Heat has to cross from warm parts to the housing of a fibre transceiver at two places, and one pad design should serve both, so 400,000 are needed a year. At the first, two chips of 3 x 3 mm, centred 2.6 mm either side of the middle, give off 0.55 and 0.15 W, 1.15 mm below a housing face 10.5 mm wide and 3.9 mm long. At the second, two round cans up to 4.7 mm in diameter and 3.8 mm long lie side by side, 6.25 mm apart, with their crowns 1.15 to 1.25 mm from the housing; they are on circuit ground and must stay insulated from it. The case runs at 0 to 70 °C.

Both gaps are about 1.15 mm, so a single thickness works. The pad must insulate, follow round cans and take up tolerances, which suits ceramic-filled silicone sheet with 3 W/mK.

I start from 1.5 mm. Fitted, it is squeezed by up to 0.35 mm, or 23%, enough to keep contact without a heavy load on the chips' solder joints.

The outline is 9 x 3.5 mm. It covers both chips, which span 8.2 x 3 mm, with 0.4 mm to spare at the ends and 0.25 mm along the sides. It also lies over the crowns of both cans. Corners of 0.5 mm radius suit a steel-rule die.

The hotter chip sees 0.00115/(3 x 9e-6) = 43 K/W, so its 0.55 W raises it 23 K above the housing. The pad's own tack holds it during assembly.

CAD program (CadQuery, mm):

```python
"""Thermal pad."""

import cadquery as cq

PAD_W = 9
PAD_L = 3.5
PAD_R = 0.5
PAD_T = 1.5

result = (
    cq.Workplane("XY")
    .rect(PAD_W, PAD_L)
    .extrude(PAD_T)
    .edges("|Z")
    .fillet(PAD_R)
)
```
